The lower door of a fume cabinet seals against a rim round its opening. Design half of that rim; a second, identical piece turned over completes it.

- **Opening:** 317 wide and 363 high, corner radius 13.5 mm, in a front wall of 2 mm steel.
- **Door gasket:** foam, 6 mm thick and 9 mm wide. With the door shut its face is 12 mm in front of the wall's outer face, and the rim must press 2 mm into it. Its centreline measures 315.5 x 361.5 mm about the opening's centre.
- **Latches:** their cams slide over the wall's rear face, so nothing may stand behind it.
- **Passage:** a drawer and a filter come out here. Keep 304 x 356 mm free, with corners rounded to 3 mm like the drawer's lower edges.

Inside, the suction reaches 10 kPa, and the air carries smoke and dust. We need 1,200 pieces a year.

The rim has to give the gasket one unbroken edge at a set height, without getting in the way of latches or filter.

It is a strip of 1.5 mm DC01, laser cut, bent to a U and welded airtight into the steel wall. The strip is 16 mm deep: 2 mm in the wall, 12 mm to the gasket and 2 mm of squeeze. Its rear edge is flush with the wall, where the cams pass.

The U is 317 mm wide outside. Bends of 12 mm inside radius make 13.5 mm outside, which fits the opening's corners. The legs are 181.5 mm long, so the two halves meet on the straight sides, where the weld is easy to dress flush.

A 1.5 mm edge in the middle of a 9 mm gasket leaves 3.75 mm on each side for a door that hangs a little off. Suction bends the 14 mm that stands proud by only 0.01 x 14² / 2 / (1.5² / 6) = 2.6 MPa.

CAD program (CadQuery, mm):

```python
"""Lower lip, about the opening's centre. Z = 0 is the wall's rear face, 2 mm behind its outer face; +Z points to the door."""

import cadquery as cq

LIGHT = 1.5
DEPTH = 395
REAR = -205
FRONT = REAR + DEPTH
DOOR_GAP = 3
DOOR_DEPTH = 17
DOOR_FACE = FRONT + DOOR_GAP + DOOR_DEPTH
OPENINGS = {"lower": (16, 376), "middle": (20, 276), "top": (20, 174)}
OPENING_W, OPENING_R = 314, 12
GASKET_T = 6
GASKET_SQUEEZE = 2
LIP_DEPTH = DOOR_FACE - FRONT - GASKET_T + GASKET_SQUEEZE


def block(width, height, r):
    """A block hanging below the X axis, with its two lower corners rounded."""
    return (
        cq.Workplane("XY")
        .center(0, -height / 2)
        .rect(width, height)
        .extrude(LIP_DEPTH)
        .edges("|Z and <Y")
        .fillet(r)
    )


level = "lower"

sill, head = OPENINGS[level]
leg = (head - sill) / 2 + LIGHT
lip = block(OPENING_W + 2 * LIGHT, leg, OPENING_R + LIGHT).cut(
    block(OPENING_W, leg - LIGHT, OPENING_R)
)

result = lip
```
